- Keeps neighbouring balls of a slow slewing bearing from rubbing on each other.
- Measured from the spacer's middle, along the track, a 22 mm ball sits on each side with its centre 11.78 mm away.
- The track around it is a groove of 11.5 mm arcs, shared by two rings with a 3 mm gap between them. Only the track and the two balls can keep the spacer in place.
- It enters through a 25 mm hole, in turn with the balls.
- Load: only the push of the ball train, about 1 rpm.
- Grease has to pass along the track. -15 to +70 °C.
- 56 in each bearing, 112,000 a year.

At 112,000 a year and almost no load, this is a moulding. PA6 stands grease and the temperature range, and it slides well on steel.

The balls leave only 1.56 mm between them, so a flat disc would be thin and would wander. Instead both faces are cupped to a radius of 11.01 mm, 0.01 mm over the ball's, and the spacer wraps round the balls to a length of 6 mm. The cups centre it and, with a ball on each side, keep it from turning over. The track alone would not: the spacer measures 19.8 mm from corner to corner, and the groove is 22 mm across. The spacer's 19 mm rim lies inside the track, which stops it from slipping out from between the balls, and passes the filling hole.

A 10 mm hole through the middle removes the thinnest part of the web, which would be hard to fill, and leaves a pocket of grease between the balls. The balls close the hole at both ends, so grease on its way along the track goes round the rim, where 1.3 to 2 mm is free. The thinnest web left is 3.9 mm.

The rim tapers by 1.5° from the middle towards both ends. The mould parts on that widest line, so the parting mark stays off the balls' seats.

The part in build123d (millimetres):

```python
"""Spacer."""

import math
from build123d import *

RACE_D = 422
BALLS, BALL_D = 56, 22  # graded to the ground rings, which sets the play
TRAIN_GAP = 1.6  # degrees that the bunched train leaves free, just enough to let the last ball in
BALL_STEP = (360 - TRAIN_GAP) / BALLS
SPACER_D, SPACER_L, SPACER_HOLE, SPACER_PLAY = 19, 6, 10, 0.01  # the track guides the spacer's rim
BALL_AT = RACE_D / 2 * math.sin(math.radians(BALL_STEP / 2))  # from a spacer's middle
DRAFT = 1.5
UP = (Align.CENTER, Align.CENTER, Align.MIN)


def tan(degrees):
    return math.tan(math.radians(degrees))


with BuildPart() as spacer:
    Cone(SPACER_D / 2, (SPACER_D - SPACER_L * tan(DRAFT)) / 2, SPACER_L / 2, align=UP)
    with Locations((0, 0, BALL_AT)):
        Sphere(BALL_D / 2 + SPACER_PLAY, mode=Mode.SUBTRACT)
    mirror(about=Plane.XY)
    Hole(SPACER_HOLE / 2)

result = spacer.part
```
